Two of these set the ends of an actuator's swing. Each slides along a round track, is clamped by hand, and stops a steel finger. Datum: the shaft's axis and the track's floor.

- Track: radius 8.7 to 17.7 mm. The lever's body sweeps past 5.2 mm above the floor.
- Floor: 2.5 mm thick, with a curved slot for each block at radius 13.2, 165° long and 4.5 mm wide at its narrowest.
- Behind the floor, a 3 mm clamp plate and an M4 x 10 screw, tightened to at least 3.4 N·m. The plate must not turn on the screw.
- The finger spans 24° and lands at a radius of 15.4 to 17.3 mm with up to 3.8 N·m.
- Both blocks share the track and must allow 240° of swing between them.
- 40,000 a year.

The swing and the finger take 264° of the track, which leaves 48° for each block. I use 42°, so the two never touch when fully open.

The block is 8.5 mm wide and 4.7 mm thick, which clears the lever and gives the screw 4.5 mm of thread. A tongue, 4.0 mm wide, guides it in the slot. At 2.1 mm high it stays below the slot's far edge, so the clamp closes on the floor. The screw pulls about 4,250 N; two faces at a friction of 0.15 hold 1,275 N against 288 N from the finger's torque.

A small key rises from one end of the tongue, 1 mm past the floor, to catch the clamp plate. The screw sits 3° off the middle, away from that key, to leave the plate more steel.

Curved faces, tongue and key suit metal injection moulding in 42CrMo4. The thread is tapped and the part zinc plated.

The model, in build123d:

```python
"""Stopper block.

z is the shaft's axis, with z = 0 on the track's floor. The block's body stands toward -z, where the lever is;
its tongue and key point toward +z, through the floor to the clamp plate.
"""

from math import cos, radians, sin
from build123d import *

BODY_L = 40
MOULD_DRAFT = 0.6
M4 = 4
LEDGE_Z = BODY_L + 11.5
TRACK_R = 13.2
TRACK_W = 9
TRACK_Z = BODY_L + 16.2
SLOT_W = 4.5
BLOCK_ANGLE, BLOCK_PLAY, TONGUE_H, TONGUE_GAP = 42, 0.5, 2.1, 4.8
KEY_W = 2.2
KEY_H = 1.4
KEY_Y = 3.6
BLOCK_SCREW_ANGLE = -3  # away from the key, so that the clamp plate keeps about 2 mm of steel round its hole
ON_BASE = (Align.CENTER, Align.CENTER, Align.MIN)


def polar(r, angle):
    return r * cos(radians(angle)), r * sin(radians(angle))


BLOCK_SCREW_AT = polar(TRACK_R, BLOCK_SCREW_ANGLE)


def level(z):
    return Plane.XY.offset(z)


def sector(z, radius, width, angle, corner=0.0, middles=(0,)):
    """Pieces of a ring at height z, one about each of the angles in middles."""
    with BuildSketch(level(z)) as sketch:
        for middle in middles:
            with BuildLine():
                inner = CenterArc((0, 0), radius - width / 2, middle - angle / 2, angle)
                outer = CenterArc((0, 0), radius + width / 2, middle - angle / 2, angle)
                Line(inner @ 0, outer @ 0)
                Line(inner @ 1, outer @ 1)
            make_face()
        if corner:
            fillet(sketch.vertices(), corner)
    return sketch.sketch


hole_d = M4

with BuildPart() as block:
    extrude(sector(0, TRACK_R, TRACK_W - BLOCK_PLAY, BLOCK_ANGLE, 0.5), LEDGE_Z - TRACK_Z, taper=MOULD_DRAFT)
    extrude(sector(0, TRACK_R, SLOT_W - BLOCK_PLAY, BLOCK_ANGLE - 1, 1), TONGUE_H)
    with Locations(BLOCK_SCREW_AT):
        Box(TRACK_W, TONGUE_GAP, TONGUE_H, align=ON_BASE, mode=Mode.SUBTRACT)
        Hole(hole_d / 2)
    # A key reaches through the slot and keeps the clamp plate from turning.
    extrude(sector(TONGUE_H, TRACK_R, KEY_W, BLOCK_ANGLE - 2), KEY_H)
    with Locations((TRACK_R, KEY_Y, TONGUE_H)):
        Box(TRACK_W, TRACK_R, KEY_H, align=(Align.CENTER, Align.MAX, Align.MIN), mode=Mode.SUBTRACT)

result = block.part
```
